A pneumatic 3.00-4 tyre on a sewer crawler sits on a rim that parts at the wheel's mid-plane, and this is the half nearest the vehicle. From that plane, the tyre's bead needs a seat 100 mm across and a flange at 20 mm; the hub brings a 90 mm face with a 55.6 mm spigot, four M6 screws at 36 mm radius and, midway between them, pockets for the heads of four M5 screws that tie both halves together. An inner tube holds the air, and its valve leaves through the other half. The wheel carries up to 22 N·m and lands with 1280 N, in wet grit. Make 600 a year, with little money for tooling; operators replace bent ones.

A round, thin-walled shell at 600 a year suits spinning: it needs one mandrel where pressing needs a die set. DC01 sheet, 2 mm thick, flows well over it and is cheap to replace; powder coating keeps the rust off.

The section is one continuous line. A flat disc with a 56 mm hole locates on the hub's spigot, a cylinder forms the 100 mm bead seat, and a flange rises to 116 mm and ends in a lip turned outward, so the tyre never rubs on a cut edge. The bends have a 2.5 mm inner radius, which the sheet follows without thinning sharply.

All eight holes lie on one 36 mm radius and are drilled in a jig: four of 6.6 mm for the hub's screws, four of 5.5 mm for the ties. At full torque each hub screw carries 22 / (4 × 0.036) = 153 N, which the clamped faces take by friction.

With the hub off, the four ties alone hold the halves together against the tyre's air. An operator who loosens them on a pumped-up tyre can be hit by a rim half. So a label 10 mm high, "Let all air out before loosening screws", is stuck inside the cylinder after coating, where the straight part is 13 mm long: it comes into view as the hub comes off, before a key can reach the ties. It is laminated polyester and carries the line twice in the 302 mm round, so that it shows from every side. The hub passes it with a gap of (96 - 90) / 2 = 3 mm. Grit can pack that gap and hide the label, so the instructions for changing a rim must begin with the same line, and have the wheel washed before the hub comes off.

The part in CadQuery (millimetres):

```python
"""Inner rim."""

import cadquery as cq

CLEAR = {1.6: 1.8, 2: 2.4, 2.5: 2.9, 3: 3.4, 4: 4.5, 5: 5.5, 6: 6.6, 8: 9}  # ISO 273
HUB_SPIGOT = 56
RIM_T, RIM_SEAT_R, RIM_R, RIM_SEAT_W, RIM_W, RIM_BEND = 2, 50, 58, 20, 26, 2.5  # 4 inch rim
RIM_BOLT_R, RIM_BOLTS = 36, 4

# The rim's section: disc, bead seat, flange and lip
seat, lip = RIM_SEAT_R - RIM_T, RIM_R - RIM_T
flange = RIM_SEAT_W + RIM_T
bend = RIM_BEND + RIM_T  # outside radius of the bends

part = (
    cq.Workplane("XZ")
    .moveTo(HUB_SPIGOT / 2, RIM_T)
    .lineTo(seat - RIM_BEND, RIM_T)
    .tangentArcPoint((seat, RIM_T + RIM_BEND), relative=False)
    .lineTo(seat, flange - bend)
    .tangentArcPoint((seat + bend, flange), relative=False)
    .lineTo(lip - RIM_BEND, flange)
    .tangentArcPoint((lip, flange + RIM_BEND), relative=False)
    .lineTo(lip, RIM_W)
    .lineTo(RIM_R, RIM_W)
    .lineTo(RIM_R, RIM_SEAT_W + bend)
    .tangentArcPoint((RIM_R - bend, RIM_SEAT_W), relative=False)
    .lineTo(RIM_SEAT_R + RIM_BEND, RIM_SEAT_W)
    .tangentArcPoint((RIM_SEAT_R, RIM_SEAT_W - RIM_BEND), relative=False)
    .lineTo(RIM_SEAT_R, bend)
    .tangentArcPoint((RIM_SEAT_R - bend, 0), relative=False)
    .lineTo(HUB_SPIGOT / 2, 0)
    .close()
    .revolve(360, (0, 0, 0), (0, 1, 0))  # after coating, a warning label 10 high is stuck round the inside of the cylinder
)

part = (
    part.faces("<Z").workplane(origin=(0, 0, 0))
    .polarArray(RIM_BOLT_R, 0, 360, RIM_BOLTS)
    .hole(CLEAR[6])
)
part = (
    part.faces("<Z").workplane(origin=(0, 0, 0))
    .polarArray(RIM_BOLT_R, 180 / RIM_BOLTS, 360, RIM_BOLTS)
    .hole(CLEAR[5])
)

result = part
```
